This plate is the floor of the rope drives in a facade robot. Outdoors, wet; 50 a year. Datum: underside, middle of the rear edge, x forward. Points (x, y) repeat at −y.
- Side plates at y 155: M5 at x 25 and 160. Cabinet on the rear edge: M5 at y 148. Cover on the front edge, x 185: M4 at y 140. All 5 up.
- Sheave shafts in 6005 bearings at (108, 100), 1.5 up. Idler axles, 28 diameter, M5 thread, at (108, 28), 7 up. Each pair pulls together with 4 kN per seat.
- Standing 10 up: pulley blocks, M5 at (145.8, 53.1) and (160, 67.2); pinch blocks, M5 at (38, 145) and (66, 145); guard, M4 at (156, 11).
- Motors, 60 across, pass at (36, 70).
- Arm plates below, y 41.2: M5 at x 128 and 175, 4 mm dowels at 140 and 163.
- Ropes pass at (172, 58), a cable at (68, 0). Arm links rise within y ±35 ahead of x 168.
- Fingers must not reach the ropes from below.

The sheave and idler seats decide this part: they must stay parallel and at their distance while the rope pulls them together. One 6061-T6 plate closes that force within itself. It is laser-cut, then all four seats are bored in one set-up.

The bearing seats are 8.5 mm deep and leave a 1.5 mm ledge round a 41 mm hole. Each carries 4,000 / (47 × 8.5) = 10 MPa. The axle seats are 3 mm deep; over the 2 mm between the lead-in and the axle's own chamfer they see 4,000 / (28 × 2) = 71 MPa.

Five pockets from below save mass but stop 2 mm short of the top, so fingers cannot pass. The motor openings are 68 mm wide, 4 mm clear on each side, and open at the rear edge. The front notch is 72.4 mm wide and starts at x 166, clear of the links. The dowel holes are reamed together with the arm plates, so the arm returns to its place after a strip-down.

CAD program (CadQuery, mm):

```python
"""Lower deck. It is the climbers' floor: its pockets are blind, so that no finger reaches the ropes from below."""

from math import cos, radians, sin
import cadquery as cq

SIDES = (-1, 1)
PITCH = {3: 0.5, 4: 0.7, 5: 0.8, 6: 1, 8: 1.25}
CLEAR = {3: 3.4, 4: 4.5, 5: 5.5, 6: 6.6, 8: 9}
TAP_DEPTH = {3: 8, 4: 11, 5: 14, 6: 16, 8: 15}
LEAD_IN = 0.5
DOWEL = 4
CABINET_SCREW_Y = (-148, 148)
FRAME_DEPTH = 185
FRAME_Y = 155
DECK_T = 10
DECK_SCREW_X, DECK_WEB, DECK_LEAD = (25, 160), 2, (68, 0)
COVER_SCREW_Y = (-140, 140)
NIP_SCREWS = [(156, s * 11) for s in SIDES]
SHEAVE_AT, IDLER_AT, PINION_AT = (108, 100), (108, 28), (36, 70)
IDLER_D = 48
PULLEY_D = 40
SHOULDER_D = 28
AXLE_SEAT = 3
B6005 = (25, 47, 12)
DECK_SEAT = 8.5
DECK_SEAT_FIT = 0.012
DECK_BORE = 41
EXIT_TURN, EXIT_REACH = 45, 46.5  # the tail leaves the idler's lowest groove, below every other strand
EXIT_WAY = cq.Vector(cos(radians(EXIT_TURN)), sin(radians(EXIT_TURN)))
EXIT_LEFT = cq.Vector(-EXIT_WAY.y, EXIT_WAY.x)
EXIT_AT = cq.Vector(*IDLER_AT) - EXIT_LEFT * (IDLER_D / 2) + EXIT_WAY * EXIT_REACH
TAIL_X, TAIL_Y, _ = (EXIT_AT + EXIT_WAY * (PULLEY_D / 2)).toTuple()
PULLEY_ROOM = 10
BLOCK_W = 20
BLOCK_SCREW_X = (-2, 18)
BLOCK_OFF = (PULLEY_ROOM + BLOCK_W) / 2
PINCH_PIVOT = (76, 145)
PINCH_SCREW_X = (38, 66)
ROOT_X = 168
LINK_Y = 29
LINK_T = 12
FORK_T = 10
FORK_IN = LINK_Y + LINK_T / 2 + 1.2
FORK_Y = FORK_IN + FORK_T / 2
ROOT_SCREW_X, ROOT_DOWEL_X = (128, 175), (140, 163)
WALL = (1, 0, 0)
AWAY = (-1, 0, 0)


def drill(body, face, points, d, depth):
    """Holes from points on a face, a workplane that looks out of the body."""
    return body.cut(face.pushPoints(points).circle(d / 2).extrude(-depth))


def seat(body, points, d, depth):
    """Reamed or bored holes in the top, with a lead-in."""
    body = drill(body, cq.Workplane(origin=(0, 0, DECK_T)), points, d, depth)
    for x, y in points:
        lead = cq.Solid.makeCone(d / 2, d / 2 + LEAD_IN, LEAD_IN, cq.Vector(x, y, DECK_T - LEAD_IN))
        body = body.cut(cq.Workplane(obj=lead))
    return body


def tap(body, face, points, d):
    """Blind threads, drilled three pitches deeper."""
    depth = TAP_DEPTH[d]
    body = drill(body, face, points, d, depth)
    return drill(body, face, points, round(d - PITCH[d], 1), depth + 3 * PITCH[d])


def both(points):
    """Points (x, y) and their mirror images in y."""
    return [(x, s * y) for s in SIDES for x, y in points]


def circles(body, points, d):
    return body.cut(cq.Workplane().pushPoints(points).circle(d / 2).extrude(DECK_T))


def window(x0, x1, y0, y1, r, height=DECK_T):
    """A block with rounded corners, standing on the deck's underside."""
    return (
        cq.Workplane(origin=((x0 + x1) / 2, (y0 + y1) / 2, 0))
        .box(abs(x1 - x0), abs(y1 - y0), height, centered=(True, True, False))
        .edges("|Z")
        .fillet(r)
    )


def deck_edge_threads(body):
    for s in SIDES:
        side = cq.Workplane(cq.Plane((0, s * FRAME_Y, DECK_T / 2), (1, 0, 0), (0, s, 0)))
        body = tap(body, side, [(x, 0) for x in DECK_SCREW_X], 5)
    back = cq.Workplane(cq.Plane((0, 0, DECK_T / 2), (0, 1, 0), AWAY))
    body = tap(body, back, [(y, 0) for y in CABINET_SCREW_Y], 5)
    front = cq.Workplane(cq.Plane((FRAME_DEPTH, 0, DECK_T / 2), (0, 1, 0), WALL))
    return tap(body, front, [(y, 0) for y in COVER_SCREW_Y], 4)


DECK_NOTCH_X = ROOT_X - 2
ROOT_SCREWS = both([(x, FORK_Y) for x in ROOT_SCREW_X])
ROOT_DOWELS = both([(x, FORK_Y) for x in ROOT_DOWEL_X])
EXIT_SCREWS = both([(EXIT_AT + EXIT_LEFT * BLOCK_OFF + EXIT_WAY * x).toTuple()[:2] for x in BLOCK_SCREW_X])
PINCH_SCREWS = both([(x, PINCH_PIVOT[1]) for x in PINCH_SCREW_X])
LOWER_DECK_SCREWS = both([IDLER_AT]) + EXIT_SCREWS + PINCH_SCREWS

pockets = [(14, 72, 112, 131), (14, 72, -131, -112), (140, 173, 86, 128), (140, 173, -128, -86), (30, 88, -22, 22)]

deck = window(0, FRAME_DEPTH, -FRAME_Y, FRAME_Y, 1)
for s in SIDES:
    # the motors hang through
    deck = deck.cut(window(-10, PINION_AT[0] + 34, s * (PINION_AT[1] - 34), s * (PINION_AT[1] + 34), 5))
deck = deck.cut(window(DECK_NOTCH_X, FRAME_DEPTH + 10, -FORK_IN, FORK_IN, 1))  # the upper links swing up into it
deck = circles(deck, both([SHEAVE_AT]), DECK_BORE)
deck = circles(deck, [*both([(TAIL_X, TAIL_Y)]), DECK_LEAD], 12)
deck = circles(deck, LOWER_DECK_SCREWS + ROOT_SCREWS, CLEAR[5])
deck = circles(deck, NIP_SCREWS, 4)
for x0, x1, y0, y1 in pockets:
    deck = deck.cut(window(x0, x1, y0, y1, 8, DECK_T - DECK_WEB))
deck = seat(deck, both([SHEAVE_AT]), B6005[1] + DECK_SEAT_FIT, DECK_SEAT)
deck = seat(deck, both([IDLER_AT]), SHOULDER_D, AXLE_SEAT)
deck = seat(deck, ROOT_DOWELS, DOWEL, DECK_T)
deck = deck_edge_threads(deck)

result = deck
```
